This cover closes the gear room of a small wing servo, carries the upper shaft ends and bolts the servo to the wing. Measure from the centre of its seam, z outward, in mm.

- Body below: 30x13.5, corners R1.8; spigots Ø2.57x0.6 at (13.2, 4.95) and (-13.2, -4.95); M1.6x12 screws at (±13.2, ±4.95), entering it 4.3.
- Output gear Ø11.1 at (-7.6, 0), z 4 to 7; bearing Ø10x2.5 from z 7.2, inner ring Ø6.9, 190 N; shaft Ø4.98 passes out; arm hub from z 10.9.
- Bushes for Ø2.2 seats, 1.2 deep: (2.70, -1.86) from z 4.16; (-0.93, 1.72) from z 7.2.
- Wheels Ø8.1 on the second bush's axis, Ø7.8 on the first's, all below z 3.8.
- Wing: M3 screws across the thickness at x ±18.5, z 4.5; seats 1.1 below mid-thickness; up to 74 N each.
- Shaft positions within 0.02. Black, chip-proof. 6,000 a year.

Two bushes and a bearing must share one cover within 0.02, so it is milled from 6061-T6 with all three seats cut in one set-up, then anodised black with those seats masked. A coat 0.01 thick, half of it growth, would close each seat by 0.01, and the bearing's press is only 0.003.

The gear room is 11.8 wide. That leaves 0.85 walls and at least 0.13 beside the wheels. It ends at z 7.2, and the bearing seat goes on to 9.7, above the 9 mm body, so a boss 1.6 high surrounds it. The boss has a nose over the second bush, whose drilled seat would otherwise end 0.05 under the top face. Inside, a 3.6 post reaches down to z 4.16 to hold the first bush near its gears.

One spigot socket is round. The other is 0.06 longer each way along the line between them, so it only sets the angle.

The ears are 2.2 thick and 9 long. 74 N at 3.5 mm gives 260/7.26 = 36 MPa. Notches 1.3 deep sink the screw heads.

The model, in OpenSCAD:

```openscad
// Top case.

$fn = 96;
eps = 0.01;

WIDTH = 30;
THICK = 13.5;
EDGE_R = 1.8;
BOTTOM_H = 7.3;
MIDDLE_H = 15.7;
TOP_H = 9;
DECK = BOTTOM_H + MIDDLE_H;
NOTCH = 3.5;
NOTCH_DEPTH = 1.3;
NOTCH_R = 1.6;
END_CHAMFER = 0.45;
LUG_T = 2.2;
LUG_R = 1.5;
LUG_HOLE = 3.1;
LUG_SPAN = 44;
LUG_PITCH = 37;
// over the upper bearing, with a nose over shaft B
BOSS_R = 5.6;
BOSS_NOSE_R = 2.4;
BOSS_H = 1.6;
BOSS_CHAMFER = 0.6;
// round ends of the gear room
ROOM_R = 5.9;
ROOM_X = 7.4;
LEAD_IN = 0.15;
EDGE_BREAK = 0.1;
SCREW_HOLE = 1.7;
CORNERS = [for (s = [[1, 1], [-1, 1], [-1, -1], [1, -1]])
    [s[0] * (WIDTH / 2 - EDGE_R), s[1] * (THICK / 2 - EDGE_R)]];
SOCKET_D = 2.6;
SOCKET_H = 0.7;
SPIGOTS = [CORNERS[0], CORNERS[2]];
SOCKET_RELIEF = 0.06;  // the top case's motor-side socket is this much longer each way toward the other, so that it only clocks the case
MOTOR_X = 6.8;
MODULE = 0.3;
PRESSURE = 20;
SHIFT = 0.5;
MOTOR_TEETH = 8;
OUTPUT_TEETH = 35;
OUTPUT_SHIFT = 0;
// Lists by gear number, which starts at 1
WHEEL_TEETH = [0, 22, 26, 25, 26];
WHEEL_SHIFT = -SHIFT;
WHEEL_W = [0, 0.7, 0.6, 0.8, 1.8];
PINION_TEETH = [0, 8, 9, 8, 10];
END_PLAY = 0.03;
WHEEL_GAP = 0.2;
BUSH_D = 2.2;
BUSH_SEAT_DEPTH = 1.2;
REAMER_RUNOUT = 0.55;
BUSH_FLANGE_T = 0.15;
BUSH_BOSS_R = 1.8;  // reaches down from the top case to hold shaft A close to its gears
SHAFT_B_OFFSET = 1.72;
OUTPUT_X = -7.6;
SHAFT_HOLE = 5.3;
UPPER_BEARING = [6, 10, 2.5, 6.9];
LIGHT_PRESS = 0.003;
UPPER_SEAT_D = UPPER_BEARING[1] - LIGHT_PRESS;
UPPER_RELIEF_D = 8.8;
UPPER_RELIEF_H = 0.15;
UPPER_AT = 30.2;

function involute(angle) = tan(angle) - angle * PI / 180;

// Pressure angle whose involute is the target, by Newton's method.
function working_angle(target, angle = PRESSURE, steps = 8) =
    steps == 0 ? angle
    : working_angle(target, angle - (involute(angle) - target) / pow(tan(angle), 2) * 180 / PI, steps - 1);

// Centre distance of a shifted pinion and its wheel.
function centres(pinion, wheel, wheel_shift) =
    let (target = involute(PRESSURE) + 2 * (SHIFT + wheel_shift) * tan(PRESSURE) / (pinion + wheel))
    MODULE * (pinion + wheel) / 2 * cos(PRESSURE) / cos(working_angle(target));

function polar(radius, angle, origin = [0, 0]) = origin + radius * [cos(angle), sin(angle)];

function heading(a, b) = atan2(b[1] - a[1], b[0] - a[0]);

OUTPUT_XY = [OUTPUT_X, 0];
MOTOR_XY = [MOTOR_X, 0];
FIRST_CENTRES = centres(MOTOR_TEETH, WHEEL_TEETH[1], WHEEL_SHIFT);
SHAFT_CENTRES = centres(PINION_TEETH[1], WHEEL_TEETH[2], WHEEL_SHIFT);
LAST_CENTRES = centres(PINION_TEETH[4], OUTPUT_TEETH, OUTPUT_SHIFT);
SHAFT_B_XY = polar(LAST_CENTRES, asin(SHAFT_B_OFFSET / LAST_CENTRES), OUTPUT_XY);
B_TO_MOTOR = norm(MOTOR_XY - SHAFT_B_XY);
ANGLE_AT_B = acos((pow(SHAFT_CENTRES, 2) + pow(B_TO_MOTOR, 2) - pow(FIRST_CENTRES, 2)) / (2 * SHAFT_CENTRES * B_TO_MOTOR));
SHAFT_A_XY = polar(SHAFT_CENTRES, heading(SHAFT_B_XY, MOTOR_XY) - ANGLE_AT_B, SHAFT_B_XY);
GEAR_2_AT = DECK + BUSH_FLANGE_T + END_PLAY;
GEAR_3_AT = GEAR_2_AT + WHEEL_W[2] + WHEEL_GAP;
GEAR_4_AT = GEAR_3_AT + WHEEL_W[3] + WHEEL_GAP;
OUTPUT_WHEEL_AT = GEAR_4_AT + WHEEL_W[4] + WHEEL_GAP;
CEILING_A = OUTPUT_WHEEL_AT + BUSH_FLANGE_T + END_PLAY;
CEILING_B = UPPER_AT;

low = CEILING_A - DECK;
high = CEILING_B - DECK;
seat = UPPER_AT + UPPER_BEARING[2] - DECK;
crown = TOP_H + BOSS_H;

module rounded_rectangle(width, height, r) {
    offset(r = r) square([width - 2 * r, height - 2 * r], center = true);
}

module slot(spacing, diameter) {
    hull()
        for (side = [-1, 1])
            translate([side * spacing / 2, 0]) circle(d = diameter);
}

module notch_outline() {
    for (x = [-1, 1], y = [-1, 1])
        translate([x * WIDTH / 2, y * THICK / 2])
            rounded_rectangle(2 * NOTCH, 2 * NOTCH, NOTCH_R);
}

// Flat-bottomed round holes from height start up to height end, with a chamfered mouth.
module pocket(places, diameter, start, end, lead_in = 0) {
    r = diameter / 2;
    for (xy = places)
        translate(xy)
            rotate_extrude()
                polygon([
                    [0, start - eps],
                    [r + lead_in + eps, start - eps],
                    [r, start + lead_in],
                    [r, end],
                    [0, end]
                ]);
}

// Reamed, with the rest of the flat-bottomed drilled hole beyond.
module bush_seat(xy, mouth) {
    pocket([xy], BUSH_D, mouth, mouth + BUSH_SEAT_DEPTH, EDGE_BREAK / 2);
    pocket([xy], BUSH_D - EDGE_BREAK, mouth, mouth + BUSH_SEAT_DEPTH + REAMER_RUNOUT);
}

module body() {
    difference() {
        linear_extrude(TOP_H) rounded_rectangle(WIDTH, THICK, EDGE_R);
        translate([0, 0, TOP_H - NOTCH_DEPTH])
            linear_extrude(NOTCH_DEPTH + eps) notch_outline();
        // End chamfers
        for (side = [0, 1])
            mirror([0, side, 0])
                rotate([90, 0, 90])
                    linear_extrude(WIDTH, center = true)
                        polygon([
                            [THICK / 2 - END_CHAMFER - eps, TOP_H + eps],
                            [THICK / 2 + eps, TOP_H - END_CHAMFER - eps],
                            [THICK / 2 + eps, TOP_H + eps]
                        ]);
    }
}

module lugs() {
    rotate([90, 0, 0])
        linear_extrude(LUG_T, center = true)
            translate([0, TOP_H / 2])
                difference() {
                    rounded_rectangle(LUG_SPAN, TOP_H, LUG_R);
                    for (side = [-1, 1])
                        translate([side * LUG_PITCH / 2, 0]) circle(d = LUG_HOLE);
                }
}

module boss_end(xy, r) {
    translate([xy[0], xy[1], TOP_H - eps]) {
        cylinder(r = r, h = BOSS_H - BOSS_CHAMFER + eps);
        translate([0, 0, BOSS_H - BOSS_CHAMFER + eps])
            cylinder(r1 = r, r2 = r - BOSS_CHAMFER, h = BOSS_CHAMFER);
    }
}

module boss() {
    hull() {
        boss_end(OUTPUT_XY, BOSS_R);
        boss_end(SHAFT_B_XY, BOSS_NOSE_R);
    }
}

difference() {
    union() {
        difference() {
            union() {
                body();
                lugs();
                boss();
            }
            // Gear room, with the boss for shaft A
            translate([0, 0, -eps])
                linear_extrude(high + eps) slot(2 * ROOM_X, 2 * ROOM_R);
        }
        translate([SHAFT_A_XY[0], SHAFT_A_XY[1], low])
            cylinder(r = BUSH_BOSS_R, h = high - low + eps);
    }
    // Bearing seat, relieved for the inner ring, and the bush seats
    pocket([OUTPUT_XY], UPPER_SEAT_D, high, seat, LEAD_IN);
    pocket([OUTPUT_XY], UPPER_RELIEF_D, seat, seat + UPPER_RELIEF_H);
    pocket([OUTPUT_XY], SHAFT_HOLE, seat, crown + eps);
    bush_seat(SHAFT_A_XY, low);
    bush_seat(SHAFT_B_XY, high);
    // Screw holes, and a round and a long socket for the spigots
    pocket(CORNERS, SCREW_HOLE, 0, TOP_H);
    pocket([SPIGOTS[1]], SOCKET_D, 0, SOCKET_H);
    translate([SPIGOTS[0][0], SPIGOTS[0][1], -eps])
        rotate(heading(SPIGOTS[0], SPIGOTS[1]))
            linear_extrude(SOCKET_H + eps) slot(2 * SOCKET_RELIEF, SOCKET_D);
}
```
